Two suspension arms of a tug's drive unit need a cross member that takes the springs and gives the wheel lift something to push.

From the swivel axis (y rearward) and the ground: the arms' inner faces are at x ±68; they span z 172 to 200 and end at y 108. They hinge at y −186, z 174 and swing 4.8° each way. A round bearing housing of 67 mm radius fills the middle up to z 185. Springs stand at x ±42, y 83, with their seats' undersides at z 189, each fixed by an M5 screw from below; they press with up to 160 N. Two 19 mm rollers, 11 mm wide, at x 43 to 54 on either side, circle with 28 mm radius about y 150, z 220. From hanging down they turn forward and up to the top, one of them 5° past it. Either may lift alone, with 380 N. At its lowest a roller must let the arms drop fully. A plate lies above at z 273. We build 300 yearly.

The springs want a low seat and the rollers a high one. At its lowest a roller's top is at z 201.5, and arms that drop 4.8° bring a point 336 mm from the hinge down 28 mm. So the lifting face must lie at z 230. One piece of 4 mm S235, laser cut and bent to a step, gives both levels.

The low web lies at z 185 to 189, starts 2 mm behind the housing and is welded between the arms. Its M5 holes are countersunk from below. The tail rises to z 230 and runs back to y 168, past the rollers. It is 107 mm wide, so it covers nearly all of each roller. Fully raised, it stays about 10 mm under the plate.

Once the tail is raised, a roller touches it up to 46 mm behind the upright. With 380 N the tail bends with 17.5 N m, or 61 MPa over its full width. A roller loads one side, so I count on twice that, just over half of yield.

The web's ends are too weak alone. The same 380 N, 73 mm behind the web's middle, twists it with 28 N m, which the web by itself passes to the arms only through two ends of 30 x 4 mm. Shared evenly that is 95 MPa of shear; all at the roller's end it is 190 MPa, and S235 yields at about 136. So a 12 mm square bar of S235, 136 mm long, is welded under the web and to both arms at y 90 to 102. The bar alone takes the 28 N m with 78 MPa, and it stays above the arms' lower edges and clear of the screws. Its weld to the web runs along the rear edge only, because the countersinks end 1.4 mm in front of the bar.

The part in OpenSCAD (millimetres):

```openscad
// Hinged frame. The cross member between the swing arms. The springs stand on it, and the lifts' rollers pick up its raised tail.

$fn = 96;
eps = 0.01;

heavy_t = 4;
countersink = [5.8, 11.2];  // hole and mouth for M5 ISO 10642 heads

swivel_bearing = [60, 95, 18];  // 6012-2RS
swivel_z = 167;
housing_d = 134;
housing_flat = 66;
web_z = swivel_z + swivel_bearing[2];
swing_x = housing_flat + 2;
tail_x = 53.5;
tail_y = 107;
tail_z = 230;
tail_end = 168;
spring_seats = [for (x = [-42, 42]) [x, 83]];
bar_y = 90;  // square bar under the web; it takes the rollers' twist to the arms, and is welded to the web along its rear edge
bar_size = 12;
web_ys = [housing_d / 2 + 2, tail_y - 2 * heavy_t];

function arc(c, r, from, to, steps = $fn / 4) =
    [for (i = [0 : steps]) let (a = from + (to - from) * i / steps) c + r * [cos(a), sin(a)]];

// Extrudes a YZ section to both sides of the middle.
module across(half_width) {
    rotate([90, 0, 90])
        linear_extrude(2 * half_width, center = true)
            children();
}

module web_section() {
    translate([web_ys[0], web_z])
        square([web_ys[1] - web_ys[0], heavy_t]);
    translate([bar_y, web_z - bar_size])
        square(bar_size);
}

// The section of the folded sheet, with bends of heavy_t inside and twice that outside.
module tail_section() {
    lower = [tail_y - heavy_t, web_z + 2 * heavy_t];
    upper = [tail_y + 2 * heavy_t, tail_z - heavy_t];
    polygon(concat(
        [[web_ys[0], web_z]],
        arc(lower, 2 * heavy_t, -90, 0),
        arc(upper, heavy_t, 180, 90),
        [[tail_end, tail_z], [tail_end, tail_z + heavy_t]],
        arc(upper, 2 * heavy_t, 90, 180),
        arc(lower, heavy_t, 0, -90),
        [[web_ys[0], web_z + heavy_t]]
    ));
}

// A countersunk hole that goes up from its mouth at z = 0.
module sunk_hole(size) {
    hole = size[0];
    mouth = size[1];
    translate([0, 0, -eps]) {
        cylinder(h = 2 * heavy_t + eps, d = hole);
        cylinder(h = (mouth - hole) / 2 + eps, r1 = mouth / 2 + eps, r2 = hole / 2);
    }
}

difference() {
    union() {
        across(swing_x) web_section();
        across(tail_x) tail_section();
    }
    for (p = spring_seats)
        translate([p[0], p[1], web_z])
            sunk_hole(countersink);
}
```
